In a paste valve, this part links an air piston to the seat that it opens and shuts, moving 0.5 mm up to five times a second. Measured up from the seat's top face, the seat is a 60 degree cone, 2.8 mm wide at that face and narrowing to a 1.2 mm bore; a guide bush with a 3.03 mm bore lies from 36 to 44 mm, with a seal for a 3 mm rod at each end; and the piston's underside is at 65 mm when shut, with an M3 thread 6 mm deep. It is pushed shut with up to 125 N, its lower half stands in solder paste and flux, it goes in through the seals from above, and 600 are needed a year.

Two seals run on this rod, so its surface matters most. It is turned from 304 stainless, which resists flux, and polished.

The diameter is 3 mm from cone to thread, so nothing wider has to pass the seals, and the pointed end leads the way through them. As a strut, pinned at both ends over 65 mm, it would buckle at π² x 193,000 x 3.98 / 65² = 1,790 N, fourteen times the closing force.

The point has the seat's 60 degrees. It ends in a 0.8 mm flat, narrower than the seat's 1.2 mm bore, so the whole sealing band is kept while the fragile tip is gone.

The M3 thread is 5 mm long and goes fully into the piston's 6 mm. Its stress area carries 125 / 5.03 = 25 MPa. Overall length is 71.7 mm.

CAD program (build123d, mm):

```python
"""Needle."""

import math
from build123d import *

PISTON_Z = 65
NEEDLE_D = 3
NEEDLE_THREAD = 5
SEAT_Z = -5
SEAT_H = 5
SEAT_MOUTH = 2.8
SEAT_ANGLE = 60
CONE_RISE = 1 / math.tan(math.radians(SEAT_ANGLE / 2))
NEEDLE_TIP = SEAT_Z + SEAT_H - SEAT_MOUTH / 2 * CONE_RISE


def outline(points):
    """A sketch through corners (x, y) or (x, y, radius)."""
    if sum(a[0] * b[1] - b[0] * a[1] for a, b in zip(points, [*points[1:], points[0]])) < 0:
        points = points[::-1]
    with BuildSketch() as s:
        Polygon(*[p[:2] for p in points], align=None)
        for x, y, r in (p for p in points if len(p) == 3):
            fillet(s.vertices().sort_by_distance((x, y, 0))[0], r)
    return s.sketch


NEEDLE_TOP, NEEDLE_LAND = PISTON_Z + NEEDLE_THREAD, 0.4
NEEDLE_POINT = [(r, NEEDLE_TIP + r * CONE_RISE) for r in (NEEDLE_LAND, NEEDLE_D / 2)]
points = [(0, NEEDLE_POINT[0][1]), *NEEDLE_POINT, (NEEDLE_D / 2, NEEDLE_TOP - 0.4), (NEEDLE_D / 2 - 0.4, NEEDLE_TOP), (0, NEEDLE_TOP)]

with BuildPart() as p:
    revolve(Plane.XZ * outline(points), Axis.Z)

result = p.part
```
